- Holds the moving end of a cable drag chain to the nose of a telescopic boom. One is needed on each side, handed by turning over.
- Datum: the end of the chain, centre of its underside. x points outward from the boom, y along the chain toward the nose.
- The chain is 68 mm wide. Its last link has two M6 threads at x = ±16, y = -22.5.
- The nose's side plate lies at x = -42, ahead of y = 42 on the left and of y = 58 on the right.
- With the boom closed, a collar reaches out to x = -37 as far as y = 36.
- The chain slopes down to the boom by 28.5° on the left and 42.4° on the right.
- Load: 100 N from chain and hoses, jolts included.
- Outdoor use; 300 a year in all.

The chain's end needs a flat shelf, joined to the nose plate along one edge. I make it from 5 mm S355, laser cut without a bend and welded on. A flat plate can be turned over, so one shape serves left and right, and each is welded at its own slope.

The edge on the nose runs from y = 42 to 72. On the right only its front 14 mm meet the nose plate. Behind that it steps back to x = -33, which clears the collar by 4 mm sideways when the boom closes; on the right the slanting edge between passes the collar's corner by only 2 mm. The shelf reaches to x = 38, 4 mm past the chain's side, and carries two 6.6 mm holes for the chain's screws.

The load acts 42 mm out and about 80 mm behind the weld's middle. On the left one's 30 × 5 mm root that gives 100 × 42/125 = 34 MPa in bending and a similar stress in torsion. Both are small for this steel. On the right the root is only 14 × 5 mm, and the load acts 88 mm behind its middle: 100 × 42/58 = 72 MPa in bending and 100 × 88/92 = 96 MPa in torsion, together about 180 MPa. That is half the yield of 355 MPa, so it holds if it is welded on both faces.

CAD program (build123d, mm):

```python
"""Chain bracket, x and y as in the brief. On the left its face at z = 0 lies against the chain, on the right its face at z = 5."""

from math import atan2, cos, degrees, dist, hypot, radians, sin, tan
from build123d import *

CLEAR = {4: 4.5, 5: 5.5, 6: 6.6, 8: 9, 10: 11, 12: 13.5, 16: 17.5}  # clearance holes
CHAIN_X = 109
CHAIN_W = 68
CHAIN_PITCH = 45
CHAIN_SCREWS = (-16, 16)
NOSE_X = 55
NOSE_PLATE_T = 12
NOSE_OUT = NOSE_X + NOSE_PLATE_T
Z = Vector(0, 0, 1)


def polar(r, angle, about=(0, 0)):
    return about[0] + r * cos(radians(angle)), about[1] + r * sin(radians(angle))


def heading(a, b):
    return degrees(atan2(b[1] - a[1], b[0] - a[0]))


def closed(arcs, plane=Plane.XY):
    """A face from (start, middle, end) arcs and (point,) corners, joined by straight lines."""
    with BuildSketch(plane) as sketch:
        with BuildLine():
            for arc, following in zip(arcs, arcs[1:] + arcs[:1]):
                if len(arc) == 3:
                    ThreePointArc(*arc)
                if dist(arc[-1], following[0]) > 1e-6:
                    Line(arc[-1], following[0])
        make_face()
    return sketch.sketch


def outline(corners, plane=Plane.XY):
    """A polygon of (x, y) corners; (x, y, r) rounds that corner."""
    arcs = []
    for before, corner, after in zip(corners[-1:] + corners, corners, corners[1:] + corners[:1]):
        if len(corner) == 2 or not corner[2]:
            arcs.append([corner[:2]])
            continue
        a, b, r = heading(corner, before), heading(corner, after), corner[2]
        half = ((b - a + 180) % 360 - 180) / 2
        run = r / tan(radians(abs(half)))
        arcs.append([polar(run, a, corner), polar(hypot(run, r) - r, a + half, corner), polar(run, b, corner)])
    return closed(arcs, plane)


def holes(d, spots, depth=None):
    with Locations(*spots):
        Hole(d / 2, depth)


BRACKET_T = 5

inside, outside = NOSE_OUT - CHAIN_X, CHAIN_W / 2 + 4
with BuildPart() as p:
    extrude(outline([(inside + 9, -35, 4), (outside, -35, 4), (outside, 40, 10), (inside + 15, 72, 10), (inside, 72), (inside, 42), (inside + 9, 36)]), BRACKET_T, dir=Z)
    holes(CLEAR[6], [(x, -CHAIN_PITCH / 2) for x in CHAIN_SCREWS])

result = p.part
```
